This closes the bay for three AAA cells in the underside of a toddler's toy. Origin: the bay's middle, on the toy's underside; z runs into the toy, mm.

1. It fills a recess 72.4 x 40.4, 2 deep, with R3.2 corners, centred on x = 4, and lies flush.
2. At the recess's end at x = -32.2, two pockets reach on behind the toy's 2 mm floor to x = -35. They are at y = -10 and 10, 8.6 wide, from z = 2 to 5.
3. A brass M3 insert sits at (34.5, 0), from z = 8.5 to 12.5. Below it, a round pocket 9.6 across is free up to z = 4.5.
4. The cells lie along x at y = -11, 0 and 11, their undersides at z = 3.75. They must not drop out of their contacts. The bay's opening is 48 x 33.8.
5. It opens only with a screwdriver, and its fastener stays with it.
6. It survives 850 mm drops. Build rate: 100,000 a year.

One screw is quick for a parent, so the other end hooks in. Two hooks, 8 mm wide and 1.5 mm thick, reach 2.3 mm behind the floor. The door is put in at a slant and swung shut.

The plate is 72 x 40 x 2 mm in moulded ABS, 0.2 mm clear all round. Two ribs across it end at z = 3.7, just under the cells, and keep them level with their contacts.

The screw has to stay with the door. I choose an M3 x 10 that is threaded only over its last 3.5 mm and waisted to 2.3 mm above. Its head sits in a well 2.5 mm deep, inside a cup that rises to z = 4.5. In the cup's top is a press seat for a 6 x 0.5 mm nylon washer. The thread is forced through that washer once and can't fall back. When the screw is undone, the thread leaves the insert 0.5 mm before it meets the washer, so the door comes free.

The model, in FreeCAD:

```python
"""Battery door."""

import math

import FreeCAD as App
import Part
from FreeCAD import Vector

WALL = 2
RIB = 1.2
DRAFT = 1.5
CELL_PITCH = 11
CELL_Z = 9
BAY_W = 3 * CELL_PITCH + 0.8
DOOR_L, DOOR_W, DOOR_X, DOOR_SCREW, HOOKS_Y, HOOK_W = 72, 40, 4, (34.5, 0), (-10, 10), 8  # from the bay's middle
DOOR_HINGE = DOOR_X - DOOR_L / 2
DOOR_SEAT = 2.5
WASHER_D = 6
WASHER = 0.5
CUP_TOP = 2 * WALL + WASHER


def narrowed(radius, height):
    return radius - abs(height) * math.tan(math.radians(DRAFT))


def make_outline(centres, radius, z):
    """Equal arcs about the centres, counterclockwise from +x, joined by lines."""
    step = 360 / len(centres)
    arcs = [
        Part.makeCircle(radius, Vector(x, y, z), Vector(0, 0, 1), i * step, (i + 1) * step)
        for i, (x, y) in enumerate(centres)
    ]
    edges = []
    for arc, following in zip(arcs, arcs[1:] + arcs[:1]):
        edges += [arc, Part.makeLine(arc.Vertexes[-1].Point, following.Vertexes[0].Point)]
    return Part.Wire(edges)


def make_drafted(centres, radius, z, height):
    start = make_outline(centres, radius, z)
    end = make_outline(centres, narrowed(radius, height), z + height)
    return Part.makeLoft([start, end], True, True)


def make_drafted_disc(radius, z, height):
    return Part.makeCone(radius, narrowed(radius, height), height, Vector(*DOOR_SCREW, z))


def make_battery_door():
    dx, dy = DOOR_L / 2 - 3, DOOR_W / 2 - 3
    corners = [(DOOR_X + dx, dy), (DOOR_X - dx, dy), (DOOR_X - dx, -dy), (DOOR_X + dx, -dy)]
    door = make_drafted(corners, 3, WALL, -WALL)

    hooks = [
        Part.makeBox(4, HOOK_W, 1.5, Vector(DOOR_HINGE - 0.5 - 2, y - HOOK_W / 2, WALL))
        for y in HOOKS_Y
    ]

    # ribs keep the cells up
    rib_y = (BAY_W - 4 - RIB) / 2
    ribs = [
        make_drafted([(x, rib_y), (x, -rib_y)], RIB / 2, 1, CELL_Z - 5.3 - 1)
        for x in (-12, 12)
    ]

    cup = make_drafted_disc(9.2 / 2, 1, CUP_TOP - 1)
    seat = make_drafted_disc(6.2 / 2, 0, DOOR_SEAT)
    screw = Part.makeCylinder(3.2 / 2, CUP_TOP, Vector(*DOOR_SCREW, 0))
    washer = Part.makeCylinder((WASHER_D - 0.05) / 2, WASHER, Vector(*DOOR_SCREW, CUP_TOP - WASHER))

    body = door.multiFuse(hooks + ribs + [cup])
    return body.cut(seat).cut(screw).cut(washer).removeSplitter()


result = make_battery_door()
Part.show(result)
```
